- Closes the rear of a plastic valve body, supports the spring behind its plug, and locates the valve on a pump's front plate.
- Datum: the joint between valve and plate; plus is into the valve.
- Valve body: recess 17.05 mm wide and 1 deep, then M16 × 0.75 to 6.5, with room to 7.7.
- Plate: bore of 15.03 mm, which must centre the valve before the drive engages; the drive overlaps by 3.4 mm.
- Spring: 12.5 × 8.5 mm, 55 N, rear end at −0.9, on a greased 0.5 mm steel shim that turns with it.
- Stem flange: 12.8 mm, at 6.2 to 7 in a new valve, to be kept central there.
- Coupling: a 7.5 mm nose passes through; its 12 mm hub ends at −3.6.
- The spring must stay in when the valve is taken off.
- Quantity: 1,500 a year.

Four jobs share one axis here: thread, spigot, spring seat and stem guide. Turning keeps them concentric, and brass runs well against the greased steel shim.

A 17 mm collar stops the thread at a fixed depth, so the spring's length, and with it the 55 N, needs no setting. The spring bears on a web 1.2 mm thick, whose front face is at −1.4. Its 8.3 mm hole passes the coupling's nose, and its rear face stays 1 mm from the hub.

The bore is 13 mm on both sides of the web. In front it guides a new valve's stem flange with 0.1 mm a side; behind it clears the hub by 0.5 mm.

The 15 mm spigot is 5.5 mm long, so it enters the plate 2.1 mm before the drive meets. Four 1.5 mm holes in the web take a pin spanner, since the collar lies sunk in the body.

The part in build123d (millimetres):

```python
"""Valve retainer. Screwed into the body up to its collar, it centres the stem, and keeps the spring in when the valve is off the pump."""

from build123d import *

EDGE = 0.3  # broken edges
LEAD_IN = 0.4  # on the spigot's rear end
GLAND_THREAD = (16, 0.75, 15.25)
GLAND_L, GLAND_THREAD_TO, GLAND_RELIEF_D, GLAND_RELIEF_TO = 7.5, 6.1, 15, 2.2
COLLAR_D = 17
COLLAR_L = 1
SPIGOT_D = 15
SPIGOT_L = 5.5
GLAND_BORE, GLAND_WEB_FROM, GLAND_WEB_TO, WEB_BORE = 13, -2.6, -1.4, 8.3
SPANNER_HOLE, SPANNER_R, SPANNER_HOLES = 1.5, 5.6, 4  # for the pin spanner


def half_section(outside, inside=(), plane=Plane.XZ):
    """Half the section of a turned piece, from its (diameter, z) outside and inside, both rising."""
    inside = inside or [(0, outside[0][1]), (0, outside[-1][1])]
    with BuildSketch(plane) as section:
        with BuildLine():
            Polyline(*[(d / 2, z) for d, z in [*outside, *inside[::-1]]], close=True)
        make_face()
    return section.sketch


GLAND_OUTSIDE = [(SPIGOT_D - 2 * LEAD_IN, -SPIGOT_L), (SPIGOT_D, LEAD_IN - SPIGOT_L), (SPIGOT_D, 0), (COLLAR_D, 0), (COLLAR_D, COLLAR_L),
                 (GLAND_RELIEF_D, COLLAR_L), (GLAND_RELIEF_D, GLAND_RELIEF_TO), (GLAND_THREAD[0], GLAND_RELIEF_TO),
                 (GLAND_THREAD[0], GLAND_THREAD_TO - (GLAND_THREAD[0] - GLAND_RELIEF_D) / 2), (GLAND_RELIEF_D, GLAND_THREAD_TO),
                 (GLAND_RELIEF_D, GLAND_L - EDGE), (GLAND_RELIEF_D - 2 * EDGE, GLAND_L)]
GLAND_INSIDE = [(GLAND_BORE, -SPIGOT_L), (GLAND_BORE, GLAND_WEB_FROM), (WEB_BORE + 2 * EDGE, GLAND_WEB_FROM), (WEB_BORE, GLAND_WEB_FROM + EDGE),
                (WEB_BORE, GLAND_WEB_TO), (GLAND_BORE, GLAND_WEB_TO), (GLAND_BORE, GLAND_L - EDGE), (GLAND_BORE + 2 * EDGE, GLAND_L)]

with BuildPart() as retainer:
    revolve(half_section(GLAND_OUTSIDE, GLAND_INSIDE), Axis.Z)
    with PolarLocations(SPANNER_R, SPANNER_HOLES):
        Hole(SPANNER_HOLE / 2)

result = retainer.part
```
